The heavy lid of a laboratory centrifuge turns on a rod at the rear of the deck. The bracket holds that rod and a fixed stop bar. Datum: the rod's axis, at the middle of its length.

- Rod: 10 mm diameter. Stop bar: 8 mm, parallel, 18 mm below the rod.
- The deck's surface is 46 mm below the rod. It is 3 mm plastic over a steel plate with M6 threads at x ±62 mm, 8 mm in front of the axis and 13 mm behind it.
- Two springs and a spacer, 20 mm in diameter, fill 162 mm of the rod's length.
- The lid's arms turn on the rod outside the bracket, their inner faces at x ±88.5 mm.
- Free room on the deck: 16 mm in front of the axis, 26 mm behind.
- Load: 100 N at the open lid's edge, 357 mm from the axis, taken by the stop bar.
- The lid must come off with its springs still wound. Indoor, damp; 2,000 a year.

100 N at 357 mm is 36 N m, which rod and bar pass on as a couple of 2.0 kN at 18 mm. A U of 5 mm mild steel, laser cut and bent, takes this. Both ears belong to one piece, so their holes can be reamed in line after bending. Bare mild steel would rust in the damp, so the bracket is zinc-plated last.

The ears stand at x 83 to 88 mm. That leaves 166 mm between them for the springs, and 0.5 mm to each lid arm. Near the stop bar an ear is about 24 mm wide; half the moment gives some 40 MPa there, low for S235. Toward the rod it narrows to 21 mm.

The foot is 35 mm deep and reaches 15 mm in front of the axis and 20 mm behind. Four 6.6 mm holes let the bolts go in from above, so bracket, rod and wound springs leave with the lid. The plastic deck is clamped in the joint and may creep, so the bolts need thread-locker.

The part in CadQuery (millimetres):

```python
"""Hinge bracket. The rod's axis runs along x at y = 110, z = 271; the front is toward -y, and z is up."""

import math

import cadquery as cq

SIDES = (-1, 1)
DECK = 225
HINGE_Y = 110
HINGE_Z = 271
ROD_D = 10
EAR_X, BAR_D, BAR_DROP, BRACKET_YS = 88.5, 8, 18, (95, 130)
HINGE_SCREWS = [(s * 62, y) for s in SIDES for y in (102, 123)]
ARM_T = 5
EAR_HOLES = [(HINGE_Z, ROD_D), (HINGE_Z - BAR_DROP, BAR_D + 0.1)]

t, (front, rear) = ARM_T, BRACKET_YS
half, low = EAR_X - 0.5 - 2 * t, DECK + 2 * t
diag = t * math.sqrt(0.5)

# Half of the foot, with its square bend
deck = (
    cq.Workplane("XZ", origin=(0, front, 0))
    .moveTo(0, DECK)
    .lineTo(half, DECK)
    .threePointArc((half + 2 * diag, low - 2 * diag), (half + 2 * t, low))
    .lineTo(half + t, low)
    .threePointArc((half + diag, low - diag), (half, low - t))
    .lineTo(0, low - t)
    .close()
    .extrude(-(rear - front))
)

# Ear: corners (y, z) or (y, z, radius)
corners = [
    (front, low),
    (rear, low),
    (rear, low + 11, 3),
    (HINGE_Y + 10, low + 12, 4),
    (HINGE_Y + 10, HINGE_Z + 10, 9),
    (HINGE_Y - 10, HINGE_Z + 10, 9),
    (front, low + 11),
]
ear = (
    cq.Workplane("YZ", origin=(half + t, 0, 0))
    .polyline([c[:2] for c in corners])
    .close()
    .extrude(t)
)
for y, z, r in (c for c in corners if len(c) == 3):
    ear = ear.edges(cq.selectors.NearestToPointSelector((half + 1.5 * t, y, z))).fillet(r)
for z, d in EAR_HOLES:
    ear = ear.cut(
        cq.Workplane("YZ", origin=(half + t, HINGE_Y, z)).circle(d / 2).extrude(t)
    )

screw_holes = (
    cq.Workplane("XY", origin=(0, 0, DECK))
    .pushPoints(HINGE_SCREWS)
    .circle(3.3)
    .extrude(t)
)

result = deck.union(ear).mirror("YZ", union=True).cut(screw_holes)
```
